Each end bay of a cart's frame needs a carrier for motor drivers and switchgear, which hang from it. Datum: the bay's middle, with the rails' undersides at z = 0 and +y toward the battery.

- Rails with 8 mm T-slots for M5 run along y at x = ±164. Cross rails, 30 mm wide, join them at y = ±72, with their undersides at z = 0 too.
- Four driver boards, 96 × 100 (x by y), at (±68, ±52), with M3 fixings 4 mm in from their edges. Their backs need air.
- Fuse block: M4 at (0, ±50). Switchgear: M4 at x = 91, 19, -15 and -75 on y = 128, and x = 52 and 8 on y = 150.
- A pan below: M4 at (±110, 118) and (±60, -111).
- Keep out of circles of 90 mm radius about (±222, ±157) and of 26 mm radius about (±222, ±36). Battery from y = 201, a switch from y = -151 in the front bay, a heat sink from y = -130 in the rear one.
- Load about 2 kg, with shocks from sills.
- Dry indoor air. 20 a year; the rear bay is the front one turned round.

All fixings lie in one plane, so a flat laser-cut sheet does the job, with no bends and no tooling. It is 3 mm 5052.

The body is 236 mm wide and runs from y = -118 to 158, between the wheels' circles. Two ears, 64 mm wide, reach out to x = ±176 between the modules and carry 5.5 mm holes at (±164, ±22), under the rail slots.

Boards and switchgear need threads, which 3 mm of soft sheet holds poorly. The holes are therefore sized for self-clinching nuts, 4.25 mm for M3 and 5.4 mm for M4, both +0.08/0 mm, pressed in from above so that everything screws on from below. The M3 nut's shank measures up to 4.22 mm, so a 4.2 mm hole would be up to 0.02 mm too small to let it in.

Behind each board a 66 × 70 mm window lets air to its back and leaves a 15 mm border for the fixings. A cross rail covers 30 mm of its length, so 66 × 40 mm stays open. Every hole is cut in both plates, so one drawing serves front and rear.

The model, in build123d:

```python
"""Driver plate. Its underside is z = 0 here; its top, at z = 3, lies against the rails' undersides, which are the brief's z = 0."""

import math
from build123d import *

SHEET = 3  # thickness
INNER_X = 164
CLEAR = {3: 3.4, 4: 4.5, 5: 5.5, 6: 6.6, 8: 9}
BOARD_HOLE_IN = 4
DRIVER, DRIVER_X, DRIVER_Y = (96, 100), 68, 52
BAY_PLATE_X, BAY_PLATE_OUT, BAY_PLATE_IN, BAY_EAR_X, BAY_EAR_Y, BAY_SCREW_Y = 118, -118, 158, 176, 32, 22
BUS_SCREW_Y = 50
FUSE_AT = (55, 128)
FUSE_SCREW_X = 36
BRANCH_AT = (30, 150)
BRANCH_SCREW_X = 22
CONTACTOR_AT = (-45, 128)
CONTACTOR_SCREW_X = 30
CLINCH = {3: (4.25, 6.3, 1.5), 4: (5.4, 7.9, 2)}  # self-clinching nuts: hole (+0.08/0), body, height
PAN_FLOOR_SCREWS, PAN_LEDGE_SCREWS = ((110, 118), (-110, 118)), ((60, -111), (-60, -111))


def eased(points, closed=True):
    """Lines and arcs (start, end, middle or None) through corners; a corner's third value is a radius, or, if negative, a chamfer."""
    stations = []
    for i, (x, y, *size) in enumerate(points):
        here = Vector(x, y)
        if not size or not closed and i in (0, len(points) - 1):
            stations.append((here, None, here))
            continue
        back, on = ((Vector(*p[:2]) - here).normalized() for p in (points[i - 1], points[(i + 1) % len(points)]))
        half = math.radians(back.get_angle(on)) / 2
        leg = size[0] / math.tan(half) if size[0] > 0 else -size[0]
        middle = here + (back + on).normalized() * (size[0] / math.sin(half) - size[0]) if size[0] > 0 else None
        stations.append((here + back * leg, middle, here + on * leg))
    parts = []
    for i, (start, middle, end) in enumerate(stations):
        parts.append((start, end, middle))
        if closed or i < len(stations) - 1:
            parts.append((end, stations[(i + 1) % len(stations)][0], None))
    return [p for p in parts if (p[0] - p[1]).length > 1e-6]


def outline(points, plane=Plane.XY):
    with BuildSketch(plane) as sketch:
        with BuildLine():
            for start, end, middle in eased(points):
                Line(start, end) if middle is None else ThreePointArc(start, middle, end)
        make_face()
    return sketch.sketch


def corner_holes(size):
    return [(x * (size[0] / 2 - BOARD_HOLE_IN), y * (size[1] / 2 - BOARD_HOLE_IN)) for x in (1, -1) for y in (1, -1)]


BAY_SCREWS = [(x * INNER_X, y * BAY_SCREW_Y) for x in (1, -1) for y in (1, -1)]
DRIVER_HOLES = [(x * DRIVER_X + u, y * DRIVER_Y + v) for x in (1, -1) for y in (1, -1) for u, v in corner_holes(DRIVER)]
BUS_HOLES = [(0, BUS_SCREW_Y), (0, -BUS_SCREW_Y)]
GEAR_HOLES = [(x + s * reach, y) for (x, y), reach in ((FUSE_AT, FUSE_SCREW_X), (BRANCH_AT, BRANCH_SCREW_X), (CONTACTOR_AT, CONTACTOR_SCREW_X)) for s in (1, -1)]


def driver_plate_blank():
    """+y points to the battery."""
    x = BAY_PLATE_X
    side = [(x, BAY_PLATE_OUT, 6), (x, -BAY_EAR_Y, 6), (BAY_EAR_X, -BAY_EAR_Y, 6), (BAY_EAR_X, BAY_EAR_Y, 6), (x, BAY_EAR_Y, 6), (x, BAY_PLATE_IN, 6)]
    with BuildSketch() as blank:
        add(outline(side + [(-a, b, r) for a, b, r in side[::-1]]))
        with Locations(*BAY_SCREWS):
            Circle(CLEAR[5] / 2, mode=Mode.SUBTRACT)
        with GridLocations(2 * DRIVER_X, 2 * DRIVER_Y, 2, 2):
            RectangleRounded(DRIVER[0] - 30, DRIVER[1] - 30, 8, mode=Mode.SUBTRACT)  # air to the drivers' backs
        for places, d in ((DRIVER_HOLES, 3), ([*BUS_HOLES, *GEAR_HOLES, *PAN_FLOOR_SCREWS, *PAN_LEDGE_SCREWS], 4)):
            with Locations(*places):
                Circle(CLINCH[d][0] / 2, mode=Mode.SUBTRACT)
    return blank.sketch


with BuildPart() as plate:
    extrude(driver_plate_blank(), amount=SHEET)

result = plate.part
```
